Inside a small vacuum nozzle a hollow plunger slides 2.5 mm, and this screw crosses it to stop it at both ends and keep it from turning more than 1.5° either way. All depths are from the seat under the screw's head. The seat lies in a 4.3 mm counterbore, 1.7 mm below the surface of a 10 mm round body. A 1.5 mm hole runs from the seat to 5.6 mm, crossing the 3 mm bore in which the plunger slides between 1.8 and 4.8 mm; beyond it an M1.4 x 0.3 thread reaches the far surface at 8.3 mm. The plunger's two slots are 1.5 mm wide and meet the screw 1.29 mm from the centre line.

A crash puts 100 N on it. Air must not leak in through either wall, nothing may stand proud, and it must come out for service. Quantity: 5,000 a year.

Pin, thread and head are turned in one holding so that they share a centre line. The material is stainless 420, hardened, with the pin ground, because the slots rub on it.

The pin is 1.47 mm: 0.03 mm of play in the slots allows 0.015 / 1.29 = 0.7° either way. In a crash it sees 100 / (2 x 1.70 mm²) = 29 MPa of shear. It is 5 mm long, so it just enters the far wall. A 0.4 mm cone ahead of it leads it through both slots and ends 0.2 mm short of the hole's floor, so the head always lands first.

The 4.1 mm head closes the near wall, and 2 mm of thread, with locker, closes the far one. The thread ends at 7.9 mm, inside the surface. The head is domed and 1.6 mm high, so it stays under the round of the body, and has a 0.6 mm driver slot.

The part in FreeCAD (millimetres):

```python
"""Guide screw. The origin lies under the head; pin and thread point to -z."""

import math

import FreeCAD as App
import Part
from FreeCAD import Vector

LEAD_IN = 0.3  # at the thread's end
PIN_HOLE_D = 1.5
SCREW_HEAD_D = 4.1
SCREW_HEAD_H = 1.6  # to the top of the dome, which stays under the body's surface
DOME_H = 0.4
DOME_R = (SCREW_HEAD_D**2 / 4 + DOME_H**2) / (2 * DOME_H)
DRIVE_W, DRIVE_DEPTH = 0.6, 0.9  # driver slot
PIN_PLAY = 0.03  # in the slots; it lets the plunger turn 1.3 degrees in all
PIN_D = PIN_HOLE_D - PIN_PLAY
PIN_L = 5  # it ends inside the far wall, short of the hole's floor
PIN_CONE_L = 0.4  # leads the pin into both slots and the far wall
UNDERCUT_D, UNDERCUT_W = 1, 0.5
THREAD_D = 1.4
THREAD_L = 2  # its pointed end stays under the body's surface
SCREW_L = PIN_L + PIN_CONE_L + UNDERCUT_W + THREAD_L

side = [Vector(x, 0, z) for x, z in (
    (0, SCREW_HEAD_H), (0, -SCREW_L),
    (THREAD_D / 2 - LEAD_IN, -SCREW_L), (THREAD_D / 2, LEAD_IN - SCREW_L), (THREAD_D / 2, THREAD_L - SCREW_L),
    (UNDERCUT_D / 2, THREAD_L - SCREW_L), (UNDERCUT_D / 2, -PIN_L - PIN_CONE_L),
    (PIN_D / 2, -PIN_L), (PIN_D / 2, 0),
    (SCREW_HEAD_D / 2, 0), (SCREW_HEAD_D / 2, SCREW_HEAD_H - DOME_H))]
dome_x = SCREW_HEAD_D / 4
dome_z = SCREW_HEAD_H - DOME_R + math.sqrt(DOME_R**2 - dome_x**2)
dome = Part.Arc(side[-1], Vector(dome_x, 0, dome_z), side[0]).toShape()
profile = Part.Face(Part.Wire(Part.makePolygon(side).Edges + [dome]))
screw = profile.revolve(Vector(0, 0, 0), Vector(0, 0, 1), 360)

drive = Part.makeBox(2 * SCREW_HEAD_D, DRIVE_W, 2 * DRIVE_DEPTH,
                     Vector(-SCREW_HEAD_D, -DRIVE_W / 2, SCREW_HEAD_H - DRIVE_DEPTH))
screw = screw.cut(drive)

result = screw
Part.show(result)
```
